A measuring gantry is pulled along its bed by two toothed belts, one at each leg, and this part makes them run together. Measured from the inner face of the far bearing, the belts' centres lie at 24.5 and 358.5 mm, and the wheel that receives the motor's belt is centred at 338 mm. Three 608 bearings (bore 8, width 7) occupy −7 to 0, 319.5 to 326.5 and 378 to 385 mm. A locating ring stands against the inner face of each of the first two, and all pulleys have 8 mm bores and M3 set screws. The rings have M3 set screws too. The rings' screws are at 5 and 314.5 mm, the pulleys' at 14.5, 348 and 368.5 mm.

The motor's wheel brings up to 0.9 N·m, half for each belt, at 3 turns a second. Belt tension pulls sideways with 80 N at each leg's belt and 70 N at the motor's. Frame members leave room from −20 to 385.5 mm. It works dry, indoors; 40 are needed a year.

The bearings and pulleys all take 8 mm, so one plain diameter serves and everything slides on from the ends. The length is 393.5 mm.

Bending is worst at the far belt: 80 N, 28 mm from the bearing's middle on a 326.5 mm span, gives 2.05 N·m and about 41 MPa. Twist matters more, because it lets one leg lag. With 0.45 N·m over 313.5 mm the shaft turns 0.0046 rad, or 0.04 mm at a belt radius of 8 mm.

Stainless 303 turns easily and needs no coating indoors. The bar is sawn, turned and ground for the bearings. Three flats, 0.5 mm deep and all on one side, give the set screws a seat and keep their burrs below the round surface. The end flat, 17 mm long, serves a ring and a pulley; the 29 mm one serves two pulleys. Both ends have 0.5 mm chamfers to enter the bearings.

The model, in build123d:

```python
"""Cross shaft.

It lies along x with its far end at 0, so the far bearing's inner face is at x = 8.5.
SHAFT_ENDS and SHAFT_FLATS are measured from the gantry's middle, where that face is at -201.5.
"""

from build123d import *

SHAFT_D = 8
SHAFT_ENDS = (-210, 183.5)
FLAT_DEPTH = 0.5
SHAFT_FLATS = [(-200, -183), (109.5, 116.5), (142, 171)]
STANDING = (Align.CENTER, Align.CENTER, Align.MIN)
SHAFT_L, SHAFT_CHAMFER = SHAFT_ENDS[1] - SHAFT_ENDS[0], 0.5

with BuildPart() as shaft:
    with BuildSketch(Plane.YZ):
        Circle(SHAFT_D / 2)
    extrude(amount=SHAFT_L)
    chamfer(shaft.edges().filter_by(GeomType.CIRCLE), SHAFT_CHAMFER)
    for start, end in SHAFT_FLATS:  # for the set screws
        with Locations(((start + end) / 2 - SHAFT_ENDS[0], 0, SHAFT_D / 2 - FLAT_DEPTH)):
            Box(end - start, SHAFT_D, 2 * FLAT_DEPTH, align=STANDING, mode=Mode.SUBTRACT)

result = shaft.part
```
